A spinning coupling between a gearbox and a camshaft needs a cover that keeps fingers and cables off it. Measure along the shaft from the gearbox side of the bracket plate.

The plate is 12 mm thick and has a 40 mm bore on the shaft's axis; the gearbox's pilot fills the first 3 mm. The gearbox's 14 mm shaft runs on through the bore into the coupling. Four M5 cap screws stand on the far face, 26 mm from the axis, with heads 8.5 mm across and 5 mm high. The coupling is 40 mm in diameter and runs from 20 to 66 mm. Its two set screws, at 29 and 57 mm, must be reached from above with the guard on. A sensor disc 84 mm across turns from 68 mm onwards.

The guard carries no load. It works indoors, at up to 600 rpm of the shaft. Yearly need: 48.

The bracket's bore is already true to the shaft, so the guard can hang in it without a foot or screws of its own. It is a sleeve turned from aluminium 6061. Its 40.04 mm spigot presses 8 mm deep into the 40 mm bore, stopping 1 mm short of the gearbox's pilot.

The body is 48 mm across and would foul the M5 heads, whose inner edges lie 21.75 mm from the axis. The spigot is therefore 13.5 mm long, which puts the shoulder 0.5 mm beyond the heads.

A 43 mm bore leaves 1.5 mm around the coupling and a wall of 2.5 mm. The sleeve ends at 66.5 mm, covering the whole coupling and staying 1.5 mm from the disc. Two 8 mm holes in line above the set screws let a hex key through.

The model, in CadQuery:

```python
"""Coupling guard.

The origin is the middle of the spigot's end, 4 mm from the gearbox side of the bracket plate; z runs along the shaft to the camshaft, and -y is up.
CAM_COUPLING_Y and GUARD_Y count from a point 130 mm before that side of the plate.
"""

import cadquery as cq

TIGHT = 0.01
GEARBOX_PILOT = 40
CAM_COUPLING, CAM_COUPLING_Y = (40, 46), 150
GUARD, GUARD_Y, GUARD_BORES, GUARD_PORT, COUPLING_SCREW = [(GEARBOX_PILOT + 4 * TIGHT, 13.5), (48, 49)], 134, (30, 43), 8, 9

(spigot_d, spigot_length), (body_d, body_length) = GUARD
coupling_z = CAM_COUPLING_Y - GUARD_Y

piece = (
    cq.Workplane("XY")
    .circle(spigot_d / 2)
    .extrude(spigot_length)
    .faces(">Z")
    .workplane()
    .circle(body_d / 2)
    .extrude(body_length)
    .faces(">Z")
    .workplane()
    .cboreHole(GUARD_BORES[0], GUARD_BORES[1], spigot_length + body_length - (coupling_z - 0.5))
)

ports = (
    cq.Workplane("XZ")
    .pushPoints([(0, coupling_z + u) for u in (COUPLING_SCREW, CAM_COUPLING[1] - COUPLING_SCREW)])
    .circle(GUARD_PORT / 2)
    .extrude(body_d)
)

result = piece.cut(ports)
```
